- Base of a camera head that turns endlessly on a fixed upright spindle.
- Datum: the spindle's axis and a plane 3 mm above the fixed neck; up is positive, y rearward.
- Two 6804 bearings (32 mm outside, 7 wide) at −19 to −12 and 1 to 8 mm; their outer rings turn with the head.
- The spindle's flange, 58 across, ends at −21. The neck's bore is 62 mm.
- A seal lip 69 to 72 mm across rubs on the underside.
- The housing, 5 mm thick, has a seat 92 mm square and 10 high, with corners of 3.2, and M3 screws through its left and right sides at y ±15, height 5.
- Two upright plates stand on top at y −41 and 25.5, with M3 threads at x ±10 and 3 mm dowel holes at x ±39.
- A 5 mm breather plug must drain the head.
- 100 N sideways, 142 mm up. Outdoors. 200 a year.

The push loads the bearings most: about 690 N on the lower and 790 N on the upper. They need one true bore, so I mill the floor from 6061-T6 and bore hub and seat from below in one set-up.

The plate is 91.92 mm square and 10 thick, an easy fit in its seat. A hub 44 mm across reaches down to −19, through the neck and 2 mm clear of the spindle's flange. The seat is 31.98 mm, a press fit, because the outer rings turn. It ends at 8 mm under a lip with a 28 mm hole, which stops the upper bearing.

The plates' M3 screws are countersunk from below. Their heads lie inside 62 mm and outside 77 mm across, so the seal's lip runs on plain metal between them. Dowel holes of 2.98 mm hold their pins tight and fix the plates' places. The side edges have M3 threads 8 mm deep. The breather goes through a corner, outside the seal.

The model, in FreeCAD:

```python
"""Head floor."""

import FreeCAD as App
import Part
from FreeCAD import Vector

PAN_Z = 1278
BEARINGS = {"6204": (20, 28.6, 47, 14), "6804": (20, 23.8, 32, 7), "686": (6, 8.2, 13, 5)}  # bore, inner ring, outside, width
FLOOR_T = 10
REGISTER = (92, 3.2)
BREATHER_AT = (39, 39)
BREATHER = (5, 6)
PAN_BEARINGS = (1259, 1279)
PLATE_T = 6
FRONT_PLATE_Y = -38
MOTOR_PLATE_Y = 22.5
PLATE_SCREW_X = 10
PLATE_DOWEL_X = 39
PITCH = {2: 0.4, 2.5: 0.45, 3: 0.5, 4: 0.7, 5: 0.8, 6: 1, 8: 1.25, 12: 1.75, 17: 1, 19: 1, 20: 1, 22: 1}
X = Vector(1, 0, 0)
Z = Vector(0, 0, 1)
SIDES = (1, -1)


def holes(spots, d, depth):
    return [Part.makeCylinder(d / 2, depth, Vector(x, y, 0), Z) for x, y in spots]


def tapped_holes(spots, inward, d, depth):
    """Blind threads under a face, with the tap drill three pitches deeper."""
    cutters = []
    for spot in spots:
        cutters.append(Part.makeCylinder(d / 2, depth, spot, inward))
        cutters.append(Part.makeCylinder(round(d - PITCH[d], 2) / 2, depth + 3 * PITCH[d], spot, inward))
    return cutters


def countersunk(spots, d, depth):
    """Screw holes up from z = 0, with the heads at the underside."""
    profile = [(0, 0), (1.12 * d, 0), (d / 2 + 0.2, 0.62 * d - 0.2), (d / 2 + 0.2, depth), (0, depth), (0, 0)]
    face = Part.Face(Part.makePolygon([Vector(r, 0, z) for r, z in profile]))
    cutter = face.revolve(Vector(0, 0, 0), Z, 360)
    return [cutter.translated(Vector(x, y, 0)) for x, y in spots]


def seat_of(bearing, fit="H7"):
    """Of each bearing only the ring that turns is pressed, so no press goes through the balls."""
    return BEARINGS[bearing][2] + {"G7": 0.02, "H7": 0.012, "N7": -0.02}[fit]


FLOOR_W, FLOOR_R, FLOOR_HUB = REGISTER[0] - 0.08, REGISTER[1] + 0.3, 44
PLATE_SCREWS = [(s * PLATE_SCREW_X, y) for s in SIDES for y in (FRONT_PLATE_Y - PLATE_T / 2, MOTOR_PLATE_Y + PLATE_T / 2)]
PLATE_DOWELS, DOWEL_SEAT = [(x * PLATE_DOWEL_X / PLATE_SCREW_X, y) for x, y in PLATE_SCREWS], (2.98, 3.01)  # tight in the floor, sliding in the plates
HOUSING_SCREWS = [(s * 15, 0) for s in SIDES]


def make_head_floor():
    floor = Part.makeBox(FLOOR_W, FLOOR_W, FLOOR_T, Vector(-FLOOR_W / 2, -FLOOR_W / 2, 0))
    corners = [e for e in floor.Edges if e.BoundBox.ZLength > FLOOR_T / 2]
    floor = floor.makeFillet(FLOOR_R, corners)
    hub_z = PAN_BEARINGS[0] - PAN_Z
    floor = floor.fuse(Part.makeCylinder(FLOOR_HUB / 2, -hub_z, Vector(0, 0, hub_z))).removeSplitter()

    seat_top = PAN_BEARINGS[1] + 7 - PAN_Z
    cutters = [Part.makeCylinder(seat_of("6804", "N7") / 2, 40, Vector(0, 0, seat_top - 40))]
    cutters += holes([(0, 0)], 28, FLOOR_T)
    cutters += countersunk(PLATE_SCREWS, 3, FLOOR_T)
    cutters += holes(PLATE_DOWELS, DOWEL_SEAT[0], FLOOR_T)
    cutters += holes([BREATHER_AT], BREATHER[0], FLOOR_T)
    for side in SIDES:
        spots = [Vector(side * FLOOR_W / 2, y, FLOOR_T / 2 + z) for y, z in HOUSING_SCREWS]
        cutters += tapped_holes(spots, X * -side, 3, 8)
    for cutter in cutters:
        floor = floor.cut(cutter)
    return floor.removeSplitter()


result = make_head_floor()
Part.show(result)
```
